Lowered, this arm closes two electrolyte tanks and dips a platinum wire into each. Raised 90 degrees, it rests on a plate 7 mm behind its pivot and frees the cartridge. From the middle of the pivot axis, arm down, x forward, y sideways, z up, in mm:

- Pivot block: 40 wide, nose radius 5, with 4 mm shoulder screws, 6 long, in its ends.
- Tank rims: z -9.2, x 14.5 to 37, y ±26 to ±42. Foam 6 thick seals them, squeezed 30%, 2 N each.
- Wires: 0.5 thick, rising at x 23, y ±33.5 to z 1.
- Terminals: 4.94 across, x 16 to 30, y ±33.5, z 0. They go in from the front; their leads leave rearwards.
- Latch: pin 5.97 across, its back at x 11, drawn 3 forward; spring 4.4 across, seated at x 19; stem 3.

The latch takes 27 N. One wire is at -3.5 kV. Acid, base, ethanol. 200 a year.

PEEK insulates the 3.5 kV and stands acid, base and ethanol, so one piece can be lever and insulator. It is milled from plate.

The underside lies 5 mm below the axis. That leaves 4.2 mm for the 6 mm foam, the 30% squeeze asked for. Two paddles, 29 x 18 mm, cover the tanks' rims.

The ears stand 40.4 mm apart, with 4.02 mm holes, because play at the pivot would slacken the foam. They end 4.5 mm behind the axis: their corners then swing at 6.7 mm and clear the plate at 7. The cross bar starts at 6.5 mm and so passes round the block's nose. Lands 2 mm high on the paddles bring their tops to 7 mm, where they lie flat on the plate when the arm is up.

Each terminal has a 5 mm well from the paddle's tip, with a 1.1 mm hole onwards for the lead. The latch runs in a stepped bore: 6 mm for the pin, ending at x 14 to stop its 3 mm travel, 4.8 for the spring and 3.1 for the stem.

CAD program (build123d, mm):

```python
"""Electrode arm."""

from build123d import *

X, Y, Z = Vector(1, 0, 0), Vector(0, 1, 0), Vector(0, 0, 1)
BOTH = (-1, 1)
CUT = Mode.SUBTRACT
UP = (Align.CENTER, Align.CENTER, Align.MIN)
PIVOT_X = 7
PIVOT_R = 5
PIVOT_L = 40
EAR_OUT, BAR_IN, BAR_OUT = 25.8, 6.5, 23
PAD_Y = 33.5
PAD_W = 18
PAD_IN = 9
PAD_OUT = 38
WIRE_X = 23
WIRE_HOLE = 0.6
WELL_D, WELL_X, LEAD_HOLE = 5, 16, 1.1  # the terminals go in from the tips, lead first, and are potted; the hole grips the lead
EAR_HOLE = 4.02
LATCH_BACK = 11
LATCH_PULL = 3
LATCH_SEAT = 19
LATCH_BORES = [(3.1, BAR_OUT), (4.8, LATCH_SEAT), (6, LATCH_BACK + LATCH_PULL)]  # across, end


def at(point, way=Z, across=None):
    """A place whose z points along way."""
    return Location(Plane(Vector(point), x_dir=across or (Y if abs(way.X) > 0.9 else X), z_dir=way))


def block(x0, x1, y0, y1, z0, z1, mode=Mode.ADD):
    with Locations(((x0 + x1) / 2, (y0 + y1) / 2, (z0 + z1) / 2)):
        Box(abs(x1 - x0), abs(y1 - y0), abs(z1 - z0), mode=mode)


def rods(points, way, d, length, mode=Mode.ADD):
    with Locations(*[at(p, way) for p in points]):
        Cylinder(d / 2, length, align=UP, mode=mode)


def holes(points, way, d, depth):
    rods(points, way, d, depth, CUT)


def corners_at(sketch, *points):
    return [sketch.vertices().sort_by_distance((*p, 0))[0] for p in points]


inner = PIVOT_L / 2 + 0.2
with BuildPart() as arm:
    with BuildSketch(Plane.XY.offset(-PIVOT_R)) as plan:
        out, edge = PAD_Y + PAD_W / 2, PAD_Y - PAD_W / 2
        half = [(BAR_IN, 0), (BAR_IN, inner), (-4.5, inner), (-4.5, EAR_OUT), (PAD_IN, EAR_OUT), (PAD_IN, out), (PAD_OUT, out), (PAD_OUT, edge), (BAR_OUT, edge), (BAR_OUT, 9), (BAR_OUT - 2, 6), (BAR_OUT - 2, 0)]
        Polygon(*half[::-1], align=None)
        mirror(about=Plane.XZ)
        fillet(corners_at(plan, *[(x, s * y) for x, y in ((BAR_IN, inner), (PAD_IN, EAR_OUT), (BAR_OUT, edge), (BAR_OUT - 2, 6)) for s in BOTH]), 2.2)
    extrude(amount=2 * PIVOT_R)
    for s in BOTH:
        block(PAD_IN, PAD_OUT, s * edge, s * out, PIVOT_R, PIVOT_X)  # these lie on the plate when the arm is raised
        holes([(0, s * EAR_OUT, 0)], -s * Y, EAR_HOLE, EAR_OUT - inner)
    for d, x in ((WELL_D, WELL_X), (LEAD_HOLE, PAD_IN)):
        holes([(PAD_OUT, s * PAD_Y, 0) for s in BOTH], -X, d, PAD_OUT - x)
    holes([(WIRE_X, s * PAD_Y, -PIVOT_R) for s in BOTH], Z, WIRE_HOLE, PIVOT_R)
    for d, x in LATCH_BORES:
        holes([(BAR_IN, 0, 0)], X, d, x - BAR_IN)

result = arm.part
```
